- Purpose: close one end of a servo rotor's stack, keep its magnets from creeping out, spread the clamping force of a shaft nut, and offer metal that can be drilled away to balance the rotor.
- It must not short-circuit the magnets' field.
- Shaft: 52.00 mm seat.
- Stack face: magnet pockets reach out to 49.65 mm from the axis. The rim's lowest points are at 50.9 mm. Eight 8 mm holes lie at 33.5 mm radius.
- Surroundings: the stator's bore is at 52.5 mm radius; 1,500 rpm; rotor heat above 100 °C.
- Two per motor, 4,000 a year.

A magnetic plate would bridge the poles at the stack's end, so the material is stainless steel 304. It also keeps its strength at rotor temperature. It hardens under a drill that rubs, so the balancing holes need a sharp drill and a steady feed.

The outside diameter has a narrow window. At 100 mm the plate covers the pockets, which end at 99.3 mm, and stays inside the rim's low points at 101.8 mm. A thickness of 6 mm gives depth for balancing holes.

The outline and the eight 8 mm holes, which line up with those in the stack, are laser cut. A laser edge is too rough for a fit, so the bore is cut with stock and then turned to 51.96 mm, 0.04 mm tight on the shaft. A 0.5 mm chamfer on one side leads it on.

The model, in build123d:

```python
"""Balance plate."""

from math import acos, sin, tan
from build123d import *

LEAD = 0.5                        # lead-in chamfers
PRESS = 0.04
POLES = 8
ROTOR_SEAT = 52
RELIEF_D, RELIEF_R = 8, 33.5
PLATE_D, PLATE_T = 100, 6


def outline(points):
    """A face in XY through corners (x, y) or (x, y, radius)."""
    ends, edges = [], []
    for k, point in enumerate(points):
        here, before, after = (Vector(*p[:2]) for p in (point, points[k - 1], points[(k + 1) % len(points)]))
        if len(point) == 2:
            ends.append((here, here))
            continue
        a, b = (before - here).normalized(), (after - here).normalized()
        half = acos(a.dot(b)) / 2
        ends.append((here + a * point[2] / tan(half), here + b * point[2] / tan(half)))
        edges.append(Edge.make_three_point_arc(ends[-1][0], here + (a + b).normalized() * point[2] * (1 / sin(half) - 1), ends[-1][1]))
    edges += [Edge.make_line(ends[k - 1][1], ends[k][0]) for k in range(len(ends)) if (ends[k - 1][1] - ends[k][0]).length > 1e-6]
    return Face(Wire(edges))


def section(points):
    """A half section (radius, z), to be revolved about z."""
    return Plane.XZ * outline(points)


bore = (ROTOR_SEAT - PRESS) / 2
with BuildPart() as plate:
    revolve(section([(bore, 0), (PLATE_D / 2, 0), (PLATE_D / 2, PLATE_T), (bore + LEAD, PLATE_T), (bore, PLATE_T - LEAD)]))
    with PolarLocations(RELIEF_R, POLES):
        Hole(RELIEF_D / 2)

result = plate.part
```
